Every engine has two wheelsets running in the same pair of frame plates, and this is the axle for them. One is driven, the other only rolls.

From the axle's middle, the plates lie between 10.8 and 12.0 mm on both sides, with 3 mm reamed holes. The wheels have 2.5 mm bores; their hubs start 12.15 mm from the middle and end at 23.05. That 12.15 sets the track gauge, so it mustn't depend on the fitter's eye. On the driven axle a gear wheel and a pinion, both with 3 mm bores, sit side by side from 3.2 to 9.4 mm on one side. Nothing may slip at 13 N mm. The engine weighs 350 g at most, and the holes get light oil. We need 16,000 a year, and would rather not keep two sorts.

The loads are tiny: 13 N mm in a 2.5 mm shaft is about 4 MPa. Fits decide the sizes. The body is 2.9 mm, free in the 3 mm holes. Each end steps down to a knurled seat of 2.58 mm for the 2.5 mm wheel bore, and the step lies 12.15 mm from the middle. The wheels are pressed on until their hubs meet it, so the axle itself sets the gauge.

Gear and pinion press on to a knurled seat of 3.08 mm, from 3.2 to 9.4 mm off the middle. It is thicker than the body, so either piece slides freely up to its place. The rolling axle is the same part with that seat left empty.

At this number the axle is cold-headed from soft steel: both ends extruded, the middle seat upset, then all three knurled. The ends are chamfered to lead the wheels on, and stand 0.2 mm out of the hubs.

The part in CadQuery (millimetres):

```python
"""Axle."""

import cadquery as cq

BACK_TO_BACK = 27.7
WHEEL_W = 9.2
HUB_BACK = 1.7
WHEEL_BORE = 2.5
PLATE_T = 1.2
PINION_L = 5
GEAR_BORE = 3
PRESS = 0.08
SHAFT_D = 2.9
AXLE_PINION_AT = -8.2
AXLE_SEAT = (AXLE_PINION_AT - PLATE_T, AXLE_PINION_AT + PINION_L)


def axle_profile():
    """Wheel seats and the seat in the middle are knurled."""
    end, shoulder = BACK_TO_BACK / 2 + WHEEL_W + 0.2, BACK_TO_BACK / 2 - HUB_BACK
    wheel, body, seat = (WHEEL_BORE + PRESS) / 2, SHAFT_D / 2, (GEAR_BORE + PRESS) / 2
    half = lambda way, at: [(0, way * end), (wheel - 0.3, way * end), (wheel, way * (end - 0.4)), (wheel, way * shoulder), (body, way * shoulder), (body, at + way * 0.4), (seat, at)]
    return half(-1, AXLE_SEAT[0]) + half(1, AXLE_SEAT[1])[::-1]


profile = axle_profile()

result = cq.Workplane("XZ").polyline(profile).close().revolve(360, (0, 0, 0), (0, 1, 0))
```
